This post stands at the front left corner of a conveyor machine's frame and also holds back the feed gearbox. Heights are from its foot, depths from its front face.

It fits between two 40 mm wide edge rails, 604 mm apart. An outrigger, 80 mm wide and 40 mm high, meets its inner face at 432 to 472 mm. A side panel's opening begins at a depth of 80 mm.

The gearbox's torque arm is held by an M8 screw that enters the front face on its centreline, at 444 mm. It pulls or pushes with up to 500 N (70 N m at 140 mm). A sheet cabinet side is held to the outer face by M5 screws at a depth of 30 mm, at heights of 102 and 542 mm. A levelling foot's M16 stud can rise 34 mm into the post's space at a depth of 58 mm. Workshop air; 120 a year.

A stud has to rise inside the post, and screws come in from two faces, so I use rectangular tube: 40 x 80 x 2.5 mm, S235, sawn to 604 mm. Its 40 mm side matches the edge rails, and its 80 mm side lies along the arm's pull.

Even without the outrigger's help, 500 N at 444 mm gives 500 x 444 x 160 / 604 = 59 N m. Over the 10 cm³ that the screw's hole leaves, that is 6 MPa.

The wall would hold only two turns of an M8 thread. The front face therefore has an 11 mm hole for an M8 rivet nut, and the outer face has 7 mm holes for M5 ones at a depth of 30 mm. A second pair at 50 mm is drilled too and stays empty. The holes are drilled in a jig before welding, and the post is coated with the frame.

CAD program (FreeCAD, mm):

```python
"""Drive post. Its origin is the middle of its foot; the front face is y = 40, so depth runs toward -Y, and the outer face is x = 20."""

import FreeCAD as App
import Part
from FreeCAD import Vector

X = Vector(1, 0, 0)
Y = Vector(0, 1, 0)
BOTH = (1, -1)  # the outer face's hole pairs, at depths of 50 and 30
RIVET_HOLE = {4: 6, 5: 7, 6: 9, 8: 11}
UNDER = 108
TOP = 792
MAIN = 80
EDGE = 40
POST_TUBE = (EDGE, MAIN, 2.5)
TUBE_INSIDE_R = 2
CHEEK_SCREWS = [(30, 250), (30, 690)]
OPENING_H = TOP - UNDER - 2 * EDGE
ROLLER_Z = 732
ARM_REACH = 140


def holes(shape, d, points, along, depth):
    return shape.cut([Part.makeCylinder(d / 2, depth, Vector(*p), along) for p in points])


def rounded_bar(w, h, r, length):
    bar = Part.makeBox(w, h, length, Vector(-w / 2, -h / 2, 0))
    return bar.makeFillet(r, [e for e in bar.Edges if e.BoundBox.ZLength > length / 2])


def box_tube(size, length):
    w, h, wall = size
    outside = rounded_bar(w, h, wall + TUBE_INSIDE_R, length)
    inside = rounded_bar(w - 2 * wall, h - 2 * wall, TUBE_INSIDE_R, length)
    return outside.cut(inside)


def make_edge_post():
    return box_tube(POST_TUBE, OPENING_H)


def make_corner_post():
    post = make_edge_post()
    return holes(post, RIVET_HOLE[5], [(EDGE / 2, s * (y - MAIN / 2), z - UNDER - EDGE) for y, z in CHEEK_SCREWS for s in BOTH], -X, POST_TUBE[2])


post = make_corner_post()
post = holes(post, RIVET_HOLE[8], [(0, MAIN / 2, ROLLER_Z - ARM_REACH - UNDER - EDGE)], -Y, POST_TUBE[2])

result = post
Part.show(result)
```
